Two blocks of round lithium cells stand end to end in a drone's battery. This conductor joins a pair of cells in one block to the facing pair in the other.

- The cells of a pair lie side by side at 22.7 mm pitch, each 21.4 mm across.
- One of the two facing pairs shows its positive ends. Their buttons stand 0.4 mm above the can's rim, which is negative and is covered by a 0.3 mm insulating ring.
- The welder reaches the cell ends only while the blocks stand side by side. They are then closed face to face, once, like a book.
- When closed, the faces should be no more than 1.5 mm apart, with a 0.5 mm insulating card between the two halves of the conductor.
- It may not stand out beyond the battery's side, 22.05 mm from the middle of the pair. In the top and bottom rows that side is straight only as far as the cells' centres, then rounds off.
- Current: 50 A at most in steady use, from both cells together, and up to 107 A for the moment before the motor control limits it.
- 6,000 a year, one shape for all three rows.

The part must be welded flat and then fold once, so it is soft copper strip, 0.3 mm thick, stamped as two equal leaves with a neck between them. Each leaf is 16 mm wide and spans both cells of its pair. At the positive ends it crosses the negative rims, so the insulating rings must be in place before it is laid on, or it shorts the cells.

When the blocks close, the neck bends round the 0.5 mm card. Its outside radius is 0.55 mm, so the faces stand 1.1 mm apart and the fold ends flush with the battery's side.

The neck is 8.5 mm wide and sits off centre, ending 0.5 mm past the cells' centre line. There the side is still practically straight, so the fold does not stand out at the rounded corner. Turned over, the same piece serves the opposite row.

The neck's section is 8.5 x 0.3 = 2.55 mm2. Over a path of about 22 mm that is 0.15 milliohm, which loses under 0.4 W at 50 A. At 107 A it loses 1.7 W, which warms its half gram of copper by about 9 K a second: for a moment that does no harm. The leaves' corners are rounded, to spare the card.

The model, in CadQuery:

```python
"""Fold link. Joins a pair of the rear block to a pair of the front block. It is welded flat to both, as they stand side by side, and folds as they are turned together."""

import cadquery as cq

CELL_D = 21.4
CELL_PITCH = 22.7
STRIP_T = 0.3
STRIP_W = 16
STRIP_L = 30
SHEET_T = 0.5
PACK_W = CELL_PITCH + CELL_D
FOLD_R = SHEET_T / 2 + STRIP_T  # the outside of a link's fold, which lies flush with the battery's side, toward -x

LINK_NECK = (-STRIP_W / 2, 0.5)  # the fold keeps inside the pack's round corner


def link_leaf(fold):
    """One leaf of a link, from one side of its neck round to the other."""
    x, y = STRIP_L / 2, STRIP_W / 2
    return (
        cq.Workplane("XY")
        .polyline([(fold, LINK_NECK[0]), (x, -y), (x, y), (-x, y), (-x - 5, LINK_NECK[1]), (fold, LINK_NECK[1])])
        .close()
        .extrude(STRIP_T)
        .edges("|Z and >X")
        .fillet(1)
        .edges(cq.selectors.NearestToPointSelector((-x, y, STRIP_T / 2)))
        .fillet(2)
        .edges(cq.selectors.NearestToPointSelector((-x - 5, LINK_NECK[1], STRIP_T / 2)))
        .fillet(1)
    )


fold = FOLD_R - PACK_W / 2
leaf = link_leaf(fold)
bend = (
    cq.Workplane("XZ", origin=(0, LINK_NECK[1], 0))
    .moveTo(fold, 0)
    .threePointArc((fold - FOLD_R, FOLD_R), (fold, 2 * FOLD_R))
    .lineTo(fold, 2 * FOLD_R - STRIP_T)
    .threePointArc((fold - FOLD_R + STRIP_T, FOLD_R), (fold, STRIP_T))
    .close()
    .extrude(LINK_NECK[1] - LINK_NECK[0])
)

result = bend.union(leaf).union(leaf.translate((0, 0, STRIP_T + SHEET_T)))
```
